The end piece of a 30 kg robot arm carries the gripper and houses a small circuit board. Please design it for 1,500 a year, indoors, IP65.

Zero is the top of the force sensor's rim, on which it sits. That rim is 105.95 mm across and 9 mm high, with eight M4 screws from below on a 97 mm circle, the first at 22.5°, and a 3 mm pin at 0° that stands up 2.5 mm.

The tool face lies at 43 mm and follows ISO 9409-1-80-6-M8. A fixed brim of R58 lies at -16.5 mm. A soft foam ring from R52 to R56 on it must be squeezed from 3 to 2 mm, and no metal may touch it.

The board is 74 mm across and hangs from four M3 screws: three on R23 at 60°, 180° and 300°, one on R15 at 270°. Leave 20 mm of depth for it and its plugs. An M8 socket with an M8 x 1 mounting thread and a 10 mm hexagon points sideways at 180°. Stay within the wrist's 120 mm diameter.

Gripper, sensor and board all centre on one axis, so the flange is turned from 6061-T6, drilled and tapped. It is 116 mm across.

The face has the standard's 100 mm diameter, a 50 mm recess 6 mm deep, six M8 threads and an 8 mm pin hole. The M8 threads are 12 mm deep, one and a half diameters, and their drill holes end about 4 mm above the hollow, so water can't enter by them.

From below, a hollow of R44 is 23 mm deep for the board. It leaves a wall 14 mm thick, which takes the M4 threads, 9 mm deep, and gives the side socket a long thread. A shallow spot face, 16 mm across, seats the socket's hexagon.

Below the sensor's seat, a bore of 106 mm centres the rim. A shoulder squeezes the foam to 2 mm, and the skirt round it stops 0.5 mm above the brim, so only foam bridges the gap.

CAD program (build123d, mm):

```python
"""Tool flange. z = 0 lies 27 mm below the brief's zero, the top of the sensor's rim (SENSOR_TOP); +z points to the tool face."""

import math
from dataclasses import dataclass
from build123d import *

LEAD_IN = 0.5
EDGE = 0.3
PITCH = {2.5: 0.45, 3: 0.5, 4: 0.7, 5: 0.8, 6: 1, 8: 1.25}
TAP_DRILL = {2.5: 2.05, 3: 2.5, 4: 3.3, 5: 4.2, 6: 5, 8: 6.8}
DOWEL_D = 3
DOWEL_PLAY = 0.4
GASKET_ROOM = 2
TOOL_LENGTH, TOOL_R, TOOL_STEP = 70, 58, 5
FACE_R, FACE_BOLT_R, FACE_BOLTS, FACE_THREAD = 50, 40, 6, 12  # ISO 9409-1-80-6-M8
FACE_RECESS, FACE_RECESS_DEPTH, FACE_PIN, FACE_PIN_DEPTH = 25, 6, 8, 10  # ISO 9409-1: recess 50 H7, pin hole 8 H7
SENSOR_TOP = 27
TOOL_FLOOR = 50
SENSOR_RIM = 43
SENSOR_R = 53
SENSOR_BRIM_Z = 10.5
SENSOR_GAP = 0.5
SENSOR_SKIRT = 1.5
RIM_SCREWS = 8
RIM_SCREW_R = 48.5
TOOL_SOCKET_Z, TOOL_SOCKET_FACE, TOOL_SOCKET_SPOT = 44, 57, 16
TOOL_BOARD_SCREW_R = 23
TOOL_BOARD_ANGLES = (60, 180, 300)
TOOL_TAB_R = 15
TOOL_TAB_ANGLE = 90
UPRIGHT = (Align.CENTER, Align.CENTER, Align.MIN)


def polar(r, angle, z=0):
    return (r * math.cos(math.radians(angle)), r * math.sin(math.radians(angle)), z)


def around(count, start=0):
    return [start + 360 * k / count for k in range(count)]


def section(profile):
    """A face from corners (r, z), (r, z, chamfer) or (r, z, 0, radius)."""
    with BuildSketch() as sketch:
        with BuildLine():
            Polyline(*[corner[:2] for corner in profile], close=True)
        make_face()
        for r, z, *eased in profile:
            corner = sketch.vertices().sort_by_distance((r, z, 0))[0]
            if len(eased) == 1:
                chamfer(corner, eased[0])
            elif eased:
                fillet(corner, eased[1])
    return sketch.face()


def turned(profile, at=Location(), mode=Mode.ADD):
    """Revolves a profile about the z axis of at."""
    return revolve(at * (Plane.XZ * section(profile)), Axis.Z.located(at), mode=mode)


@dataclass
class Holes:
    """Like holes that enter at spots and run along way. thread: tapped that deep; head: counterbored that wide and deep."""

    spots: list
    way: tuple
    d: float
    depth: float
    thread: float = 0
    head: tuple = ()
    reamed: bool = False
    through: bool = False


UP = (0, 0, 1)
DOWN = (0, 0, -1)


def tapped(spots, way, d, thread, through=False):
    return Holes(spots, way, d, thread if through else thread + 3 * PITCH[d], thread, through=through)


def drill(*patterns):
    for holes in patterns:
        steps = [(holes.d, holes.thread or holes.depth)]
        if 0 < holes.thread < holes.depth:
            steps.append((TAP_DRILL[holes.d], holes.depth))
        if holes.head:
            steps.append(holes.head)
        with Locations(*[Plane(spot, z_dir=holes.way) for spot in holes.spots]):
            for d, depth in steps:
                Cylinder(d / 2, depth, align=UPRIGHT, mode=Mode.SUBTRACT)


def rim_spots(z):
    return [polar(RIM_SCREW_R, a, z) for a in around(RIM_SCREWS, 22.5)]


def tool_board_spots(z):
    """The board's four screws: three on R23 and one on R15."""
    return [*[polar(TOOL_BOARD_SCREW_R, a, z) for a in TOOL_BOARD_ANGLES], polar(TOOL_TAB_R, -TOOL_TAB_ANGLE, z)]


def tool_flange_profile():
    mouth, step, recess = SENSOR_BRIM_Z + SENSOR_GAP, TOOL_LENGTH - TOOL_STEP, TOOL_LENGTH - FACE_RECESS_DEPTH
    skirt, seat = TOOL_R - SENSOR_SKIRT, SENSOR_BRIM_Z + GASKET_ROOM
    outside = [
        (TOOL_R, mouth, EDGE), (TOOL_R, step, 1), (FACE_R, step), (FACE_R, TOOL_LENGTH, LEAD_IN),
        (FACE_RECESS, TOOL_LENGTH, LEAD_IN), (FACE_RECESS, recess), (0, recess)
    ]
    return [
        *outside, (0, TOOL_FLOOR), (SENSOR_RIM + 1, TOOL_FLOOR), (SENSOR_RIM + 1, SENSOR_TOP), (SENSOR_R, SENSOR_TOP),
        (SENSOR_R, seat, LEAD_IN), (skirt, seat), (skirt, mouth, EDGE)
    ]


def tool_flange_holes():
    """In the face, from inside, and for the socket."""
    face = [
        tapped([polar(FACE_BOLT_R, a, TOOL_LENGTH) for a in around(FACE_BOLTS, 30)], DOWN, 8, FACE_THREAD),
        Holes([polar(FACE_BOLT_R, 180, TOOL_LENGTH)], DOWN, FACE_PIN, FACE_PIN_DEPTH, reamed=True),
    ]
    inside = [
        tapped(rim_spots(SENSOR_TOP), UP, 4, 9), Holes([(RIM_SCREW_R, 0, SENSOR_TOP)], UP, DOWEL_D + DOWEL_PLAY, 4),
        tapped(tool_board_spots(TOOL_FLOOR), UP, 3, 7)
    ]
    socket = [
        Holes([(-TOOL_R, 0, TOOL_SOCKET_Z)], (1, 0, 0), TOOL_SOCKET_SPOT, TOOL_R - TOOL_SOCKET_FACE),
        tapped([(-TOOL_SOCKET_FACE, 0, TOOL_SOCKET_Z)], (1, 0, 0), 8, TOOL_SOCKET_FACE - SENSOR_RIM, through=True),
    ]
    return face, inside, socket


with BuildPart() as flange:
    turned(tool_flange_profile())
    for side in tool_flange_holes():
        drill(*side)

result = flange.part
```
